- Closes the tail of a welded vehicle body between its two rounded rear corners.
- Datum: centre line, rear end of the body (y = 0, forwards positive) and floor.
- The corner sheets, 3 mm thick, end at x = 100 on each side, at y = 0 to 3, and run from 30 to 285 mm above the floor.
- An 8 mm floor plate, 125 to 133 mm up, and a 160 mm long ledge, 274 to 282 mm up, are joined to its front face; both are cut to suit it.
- Electrics begin at y = 48. Nothing may stand out behind y = 0.
- Indoor use, with knocks from carts and feet. 300 are needed a year.

The wall has to meet two sheet edges that face each other 200 mm apart. A flat plate between them would depend on its cut width and on two open butt joints. I bend a shallow channel instead, from 3 mm S235, the same thickness as the corners. It is 200 mm over its legs and 255 mm high.

The legs point backwards and end flush with the corners at y = 0, so each corner sheet's edge lands on the flat outside of a leg and the weld runs down an accessible seam. The legs are 25 mm long, enough to bend 3 mm sheet over an ordinary die with a 3 mm inside radius. This puts the web at y = 22 to 25, well clear of the electrics, and the two bends stiffen it against knocks. It needs no holes. It is powder coated with the welded body.

The model, in build123d:

```python
"""Rear wall."""

import math
from build123d import *

WIDTH = 400
HEIGHT = 285
SKIRT = 30  # floor to the lower edge of the walls
WALL = 3  # walls, decks and bulkheads; also their inside bend radius
CORNER = 100  # outer radius of all four corners
RECESS = 22  # the web's rear face lies this far forward of the corners' rear ends
FLAT = WIDTH / 2 - CORNER
Z = Vector(0, 0, 1)


def bent(points, thickness, radius):
    """The section of a bent sheet, from the corners of its middle line and the inside radius."""
    points, sides = [Vector(*p) for p in points], []
    ways = [(b - a).normalized() for a, b in zip(points, points[1:])]
    for offset in (thickness / 2, -thickness / 2):
        edges, last = [], points[0] + Z.cross(ways[0]) * offset
        first = last
        for corner, before, after in zip(points[1:], ways, ways[1:]):
            run = (radius + thickness / 2) * math.tan(math.radians(before.get_angle(after)) / 2)
            start, end = corner - before * run + Z.cross(before) * offset, corner + after * run + Z.cross(after) * offset
            if (start - last).length > 1e-6:
                edges.append(Edge.make_line(last, start))
            edges.append(Edge.make_tangent_arc(start, before, end))
            last = end
        end = points[-1] + Z.cross(ways[-1]) * offset
        sides.append((first, end, edges + [Edge.make_line(last, end)]))
    (a, b, left), (c, d, right) = sides
    return Face(Wire([*left, *right, Edge.make_line(a, c), Edge.make_line(b, d)]))


x, y = FLAT - WALL / 2, RECESS + WALL / 2
with BuildPart() as wall:
    with BuildSketch(Plane.XY.offset(SKIRT)):
        add(bent([(-x, 0), (-x, y), (x, y), (x, 0)], WALL, WALL))
    extrude(amount=HEIGHT - SKIRT, dir=Z)

result = wall.part
```
